The tubular housing of a plug-in camera head needs a rear closure. It also guides the head into its carrier.

Datum: the housing's axis at its rear face; distances up, down, ahead and behind.
- Housing: 36 mm bore, with a 1 mm O-ring standing in it 7 mm ahead. Two holes for M2 countersunk screws lie 3 mm ahead, left and right.
- Electrical plug: axis 8.5 up, body 8 mm, oval flange 22 x 13 x 2 with M2 holes at ±8. It reaches 7 mm behind.
- Carrier: a 14 mm through hole, 12.5 long, axis 11 down, to set the head's angle before the plug's pins engage.
- A motor inside, axis 11.75 down and 10 mm across, reaches 9.3 mm behind the rear face.
- An M5 gas valve must fit.
- Torque on the carrier: 0.6 N m. Pressure: 1 bar.
- Yearly quantity: 400.

The motor is too long for the housing, and the carrier needs a guide in almost the same place. One feature does both: a hollow key, 13.9 mm across, stands 12 mm out of the cap and houses the motor's tail in a 12 mm bore. It enters the carrier 5 mm before the plug does. The 0.6 N m puts only 55 N on it.

The cap is milled from a turned 6061 blank. Its disc is 9 mm thick and 35.95 mm across, with a 30 degree lead at the front so that it slides under the O-ring. Two M2 side threads hold it, each against about 50 N at 1 bar.

The plug's flange lies in an oval pocket 2 mm deep, which fixes the pins' angle to the key. The valve's M5 hole sits beside the key, 11.5 mm sideways and 6 mm down. The key's end wall is 1 mm, so the cap stays closed to water.

The model, in FreeCAD:

```python
"""End cap. z runs rearward along the housing's axis, with the housing's rear face at z = -26, and -y is up. Its hollow key houses the motor's tail; the plug's oval flange lies in a pocket, which clocks its pins to the key."""

import FreeCAD as App
import Part
from FreeCAD import Vector
from math import radians, tan

PITCH = {2: 0.4, 2.5: 0.45, 3: 0.5, 4: 0.7, 5: 0.8, 6: 1.0}  # ISO metric coarse
DRILL_POINT = 140
LEAD = 0.4  # lead-in chamfer of seats and shaft ends
SEAL_LEAD = 30  # degrees: the cone over which a seal rides on to its land
RUN = 0.05
SHANK_Y = (-85.5, -26)
SHANK_BORE = 36
END_CAP_T = 9
END_SCREW_Y = -29
HEAD_KEY_Z, HEAD_KEY_D, HEAD_KEY_WALL, HEAD_KEY_OUT, HEAD_VALVE_AT = -11, 14, 1, 12, (11.5, -6)  # the hollow key enters the carrier 5 mm before the plug does
HEAD_PLUG_Z, HEAD_PLUG_D, HEAD_PLUG_FLANGE, HEAD_PLUG_SCREW_X = 8.5, 8, (22, 13, 2), 8
X = Vector(1, 0, 0)
Z = Vector(0, 0, 1)
SIDES = (-1, 1)  # right, left


def lead_in(large, small):
    """The length of a seal's cone between two diameters."""
    return (large - small) / 2 / tan(radians(SEAL_LEAD))


def point_depth(d, point=DRILL_POINT):
    return d / 2 / tan(radians(point / 2))


def plain(d, depth, start, way):
    """A round cut from a start point, running that way."""
    return Part.makeCylinder(d / 2, depth, start, way)


def tapped(d, depth, start, way):
    """A blind thread at its major diameter, with the tap drill two pitches deeper."""
    core, drill_depth = d - PITCH[d], depth + 2 * PITCH[d]
    return [
        plain(d, depth, start, way),
        plain(core, drill_depth, start, way),
        Part.makeCone(core / 2, 0, point_depth(core), start + way * drill_depth, way),
    ]


def slot(length, width, height, centre):
    """An upright slot-shaped prism, long in x, on the centre of its base."""
    r = width / 2
    x = length / 2 - r
    outline = Part.Wire([
        Part.LineSegment(centre + Vector(-x, -r, 0), centre + Vector(x, -r, 0)).toShape(),
        Part.Arc(centre + Vector(x, -r, 0), centre + Vector(x + r, 0, 0), centre + Vector(x, r, 0)).toShape(),
        Part.LineSegment(centre + Vector(x, r, 0), centre + Vector(-x, r, 0)).toShape(),
        Part.Arc(centre + Vector(-x, r, 0), centre + Vector(-x - r, 0, 0), centre + Vector(-x, -r, 0)).toShape(),
    ])
    return Part.Face(outline).extrude(Z * height)


rear, r = SHANK_Y[1], (SHANK_BORE - RUN) / 2
front, pocket = rear - END_CAP_T, rear - HEAD_PLUG_FLANGE[2]

lead = lead_in(2 * LEAD, 0)
cap = Part.makeCone(r - LEAD, r, lead, Vector(0, 0, front))
cap = cap.fuse(Part.makeCylinder(r, END_CAP_T - lead, Vector(0, 0, front + lead)))

key = Part.makeCylinder(HEAD_KEY_D / 2 - RUN, HEAD_KEY_OUT, Vector(0, -HEAD_KEY_Z, rear))
key = key.makeChamfer(0.5, [e for e in key.Edges if e.CenterOfMass.z > rear + HEAD_KEY_OUT - 0.01])
cap = cap.fuse(key).removeSplitter()

cuts = [
    plain(HEAD_KEY_D - 2 * HEAD_KEY_WALL, END_CAP_T + HEAD_KEY_OUT - HEAD_KEY_WALL, Vector(0, -HEAD_KEY_Z, front), Z),
    slot(HEAD_PLUG_FLANGE[0] + 0.1, HEAD_PLUG_FLANGE[1] + 0.1, rear - pocket, Vector(0, -HEAD_PLUG_Z, pocket)),
    plain(HEAD_PLUG_D + RUN, END_CAP_T, Vector(0, -HEAD_PLUG_Z, pocket), -Z),
]
for s in SIDES:
    cuts += tapped(2, 4.6, Vector(s * HEAD_PLUG_SCREW_X, -HEAD_PLUG_Z, pocket), -Z)
cuts.append(plain(5, END_CAP_T, Vector(HEAD_VALVE_AT[0], -HEAD_VALVE_AT[1], rear), -Z))
for side in SIDES:
    cuts += tapped(2, 4.8, Vector(side * SHANK_BORE / 2, 0, END_SCREW_Y), X * -side)
for tool in cuts:
    cap = cap.cut(tool)

result = cap.removeSplitter()
Part.show(result)
```
